In a coolant unit, warm coolant from the racks has to reach two pumps, of which one runs at a time. This part is the pipe that joins them. It lies level, from left to right; places are measured along it from the cabinet's middle, in mm.

- Pump branches: at -200 and +200, towards the front, welded on; 114.3 outside, 6 wall.
- Return pipe: at +112.5, from the rear, welded on; 114.3 outside, 3 wall.
- Two threaded bosses with 24.8 spigots: on top at +112.5 for the expansion vessel, underneath at +200 for a drain.
- Both ends are closed by welded discs, cut to suit, which take a drain and the refill hose.
- Room: 450 to each side of the middle.

Flow is 1,138 l/min of water with 25% glycol, at up to 40 °C. The loop is rated 10 bar and tested at 15. The pumps need a calm inlet. 300 a year.

A calm inlet means slow flow, so the manifold is larger than its branches: 140 mm outside with a 3 mm wall. In its 134 mm bore the coolant runs at 0.0190 / 0.0141 = 1.35 m/s, against 2.3 m/s in the pump branches. The larger pipe also gives a 114.3 mm branch a saddle to sit on.

It is 316 stainless, like pipework that must stay clean inside, sawn from stock tube, with milled branch holes. These match the bores that meet them: 102.3 mm for the pumps and 108.3 mm for the return. So no edge stands in the flow. The boss holes are 25 mm.

A length of 580 mm leaves 39 mm of pipe between each pump opening and the end, for the disc's weld.

The return opening is the weakest place, as its branch is thin. About 125 mm² of wall holds the pressure on 6,340 mm²: 51 MPa at 10 bar and 76 in the test.

CAD program (CadQuery, mm):

```python
"""Suction manifold."""

import cadquery as cq

WALL = 3
SIDES = (-1, 1)
DN100_D = 114.3
DN100_WALL = 6  # the wall is that of a grooved end, schedule 40
DN125_D = 140  # stock tube 140 for pipe 139.7
BOSS_HOLE = 25
PITCH = 225  # of the ports and the exchanger's nozzles
RETURN_X = PITCH / 2
PUMP_X = 200
SUCTION_L = 580
VESSEL_X = RETURN_X

PUMP_HOLE = DN100_D - 2 * DN100_WALL
SADDLE_HOLE = DN100_D - 2 * WALL

header = (
    cq.Workplane("YZ", origin=(-SUCTION_L / 2, 0, 0))
    .circle(DN125_D / 2)
    .circle(DN125_D / 2 - WALL)
    .extrude(SUCTION_L)
)

pump_holes = (
    cq.Workplane("XZ")
    .pushPoints([(s * PUMP_X, 0) for s in SIDES])
    .circle(PUMP_HOLE / 2)
    .extrude(DN125_D)
)
return_hole = cq.Workplane("XZ").center(RETURN_X, 0).circle(SADDLE_HOLE / 2).extrude(-DN125_D)
vessel_hole = cq.Workplane("XY").center(VESSEL_X, 0).circle(BOSS_HOLE / 2).extrude(DN125_D)
floor_hole = cq.Workplane("XY").center(PUMP_X, 0).circle(BOSS_HOLE / 2).extrude(-DN125_D)

result = header.cut(pump_holes).cut(return_hole).cut(vessel_hole).cut(floor_hole)
```
